A drawer slides along a fixed wooden T-guide, and this part, at the rear of the drawer's runner, must ride on the guide, hold the drawer down against 470 N, end its travel against a blow of about 1,000 N, and let go when a finger pushes backwards. From the runner's lower rear edge, the guide's head is 30 mm wide and lies 6 to 16 mm up, on a 20 mm stem; a groove in its top, 20 mm wide and 3.5 mm deep, has a half-round front end that lies 58 mm ahead at full travel. The runner ends in two tines 13 mm wide and 21 mm high, 38 mm apart and 62 mm long; the finger comes through a 22 mm hole, 50 mm up, in a panel whose rear face is 38 mm ahead. 24,000 a year.

Riding, holding, stopping and releasing fit in one acetal moulding, since acetal slides on wood and makes a good spring. Flanges 3.3 mm thick lie on the tines and are screwed down.

Between the tines a bridge rides on the guide's head. Two hooks reach under the head with 0.5 mm of play, and their rear ends are ramped to lead the drawer on.

From the bridge a pawl, 18 mm wide, 3.3 mm thick and 40 mm long, slopes 4.5° down into the groove. Its tip has the groove's 10 mm radius, so it meets the end over its whole width. 1,000 N makes 17 MPa in it. Rounded slots beside the pawl blend its root into the bridge.

A lever stands up from the pawl to 62 mm, behind the finger hole. Pushing it back lifts the tip. The bridge lies over the hooks, so the mould needs one slide, drawn to the rear.

CAD program (OpenSCAD, mm):

```openscad
// Stop. Origin on the lower edge of the rear end of the channel, which is the drawer's runner.

$fn = 96;
eps = 0.01;

FIT = 0.2;
THIN_SCREW_D = 3;
THIN_SCREW_CLEARANCE = 3.2;
GUIDE_W = 30;
GUIDE_H = 18;
HEAD_T = 10;
STEM_W = 20;
TRACK_W = 20;
CHANNEL_W = 64;
PLAY = 0.5;
// the channel's web and lips clear the guide, so that the drawer's weight runs on plastic only
WEB_T = 4;
CLEAR = 1;
FORK_W = 38;
SLOT_W = GUIDE_W + 2 * PLAY;
FLANK_X = [for (s = [-1, 1]) s * (CHANNEL_W + FORK_W) / 4];
PAD_T = 2;
DRAFT = 1;
RAMP_L = 3;
RIDE_Z = GUIDE_H - PAD_T;
BOTTOM_Z = RIDE_Z + CLEAR + WEB_T;
STOP_L = 36;
STOP_T = 3.3;
STOP_SCREW_Y = -21;
BRIDGE_L = 18;
HOOK_Y = -7;
RAMP_H = 2.5;
PAWL_W = 18;
PAWL_L = 40;
PAWL_ANGLE = 4.5;
LEVER_W = 16;
LEVER_H = 46;
ROOT_R = 1;
HOOK_Z = RIDE_Z - HEAD_T - PLAY;
STOP_H = BOTTOM_Z + STOP_T;

STOP_HOLES = [for (x = FLANK_X) [x, STOP_SCREW_Y]];

// A recess over the bridge, and a slot down to the hooks each side of the pawl,
// whose round end blends pawl, bridge and cheek.
module shoe_room() {
    gap = (SLOT_W - PAWL_W) / 2;
    a = DRAFT / 2;
    r = gap / 2;
    top_r = r + STOP_H * tan(a);

    // centre of the root's arc, which touches the floor and the drafted wall
    arc_x = r - (1 - sin(a)) * ROOT_R / cos(a);
    steps = 16;
    corner = concat(
        [[0, 0]],
        [for (i = [0:steps])
            let (t = -90 + (90 - a) * i / steps)
            [arc_x + ROOT_R * cos(t), ROOT_R + ROOT_R * sin(t)]],
        [[top_r, STOP_H], [0, STOP_H]]
    );

    translate([0, -STOP_T - STOP_L / 2, RIDE_Z + STOP_T])
        hull()
            for (x = [-1, 1], y = [-1, 1])
                translate([x * (SLOT_W / 2 - r), y * (STOP_L / 2 - r), 0])
                    rotate_extrude() polygon(corner);

    for (s = [-1, 1])
        hull()
            for (y = [-BRIDGE_L, -BRIDGE_L - PAWL_L])
                translate([s * (PAWL_W + gap) / 2, y, HOOK_Z])
                    cylinder(h = STOP_H, r1 = r, r2 = top_r);
}

// For the guide's head, between the bridge and the hooks and their ramps.
// It widens to the rear, the way its slide draws.
module tunnel() {
    front = -BRIDGE_L - eps;
    profile = [
        [0, 0], [0, RIDE_Z + RAMP_H], [-RAMP_L, RIDE_Z], [front, RIDE_Z], [front, HOOK_Z],
        [HOOK_Y - RAMP_L, HOOK_Z], [HOOK_Y, HOOK_Z - RAMP_H], [HOOK_Y, 0]
    ];
    w = (SLOT_W + FIT) / 2;
    rear_w = w + STOP_L * tan(DRAFT / 2);
    rear = STOP_L - BRIDGE_L;

    intersection() {
        rotate([90, 0, 90])
            linear_extrude(height = 2 * CHANNEL_W, center = true)
                polygon(profile);
        linear_extrude(height = 2 * STOP_H, center = true)
            polygon([[-w, front], [w, front], [rear_w, rear], [-rear_w, rear]]);
    }
}

// The pawl, which slopes from the bridge down into the guide's track.
// Its tip has the radius of the track's end.
module pawl() {
    length = PAWL_L / cos(PAWL_ANGLE);
    r = TRACK_W / 2;

    // the plan lies on the sloping underside, and its walls are upright
    multmatrix([
        [1, 0, 0, 0],
        [0, cos(PAWL_ANGLE), 0, -BRIDGE_L],
        [0, sin(PAWL_ANGLE), 1, RIDE_Z],
        [0, 0, 0, 1]
    ])
        linear_extrude(height = STOP_T) {
            translate([0, r - length]) circle(r = r);
            translate([-r, r - length]) square([2 * r, length - r + eps]);
        }
}

// cheeks, with hooks under the guide's head and a bridge that rides on it
module cheeks() {
    bottom = HOOK_Z - STOP_T;
    inset = (BOTTOM_Z - bottom) * tan(DRAFT / 2);

    translate([0, -STOP_L / 2, 0])
        hull() {
            translate([0, 0, BOTTOM_Z])
                linear_extrude(height = eps)
                    square([FORK_W - FIT, STOP_L], center = true);
            translate([0, 0, bottom])
                linear_extrude(height = eps)
                    square([FORK_W - FIT - 2 * inset, STOP_L - 2 * inset], center = true);
        }
}

// release lever, with a rounded root on the pawl's top
module lever() {
    y = -STOP_L + STOP_T / 2;
    inset = LEVER_H * tan(DRAFT / 2);
    slope = tan(PAWL_ANGLE);
    pawl_top = STOP_T + (y + BRIDGE_L) * slope - eps;
    t = STOP_T / 2;
    w = LEVER_W / 2;

    translate([0, y, RIDE_Z])
        intersection() {
            rotate([90, 0, 90])
                linear_extrude(height = 2 * LEVER_W, center = true)
                    offset(r = -ROOT_R) offset(delta = ROOT_R) {
                        polygon([[-t, 0], [t, 0], [t - inset, LEVER_H], [inset - t, LEVER_H]]);
                        polygon([
                            [-STOP_T, 0], [STOP_T, 0],
                            [STOP_T, pawl_top + STOP_T * slope],
                            [-STOP_T, pawl_top - STOP_T * slope]
                        ]);
                    }
            rotate([90, 0, 0])
                linear_extrude(height = 4 * STOP_T, center = true)
                    polygon([[-w, 0], [w, 0], [w - inset, LEVER_H], [inset - w, LEVER_H]]);
        }
}

module screw_hole() {
    translate([0, 0, BOTTOM_Z - eps])
        cylinder(h = STOP_T + 2 * eps, d = THIN_SCREW_CLEARANCE);
    translate([0, 0, STOP_H - THIN_SCREW_D])
        cylinder(h = THIN_SCREW_D + eps, r1 = 0, r2 = THIN_SCREW_D + eps);
}

module body() {
    room_w = STEM_W + 2 * PLAY;

    difference() {
        union() {
            cheeks();

            // flanges, which lie on the channel's fork
            translate([-CHANNEL_W / 2, -STOP_L, BOTTOM_Z])
                cube([CHANNEL_W, STOP_L, STOP_T]);
        }

        // room for the guide's stem
        translate([-room_w / 2, -STOP_L - eps, 0])
            cube([room_w, STOP_L + 2 * eps, HOOK_Z + eps]);

        // open ahead of the bridge
        translate([-room_w / 2, -BRIDGE_L - STOP_L, 0])
            cube([room_w, STOP_L, STOP_H + eps]);
    }
}

module stop() {
    difference() {
        union() {
            difference() {
                union() {
                    body();
                    pawl();
                }
                shoe_room();
                tunnel();
            }
            lever();
        }
        for (p = STOP_HOLES)
            translate(p) screw_hole();
    }
}

stop();
```
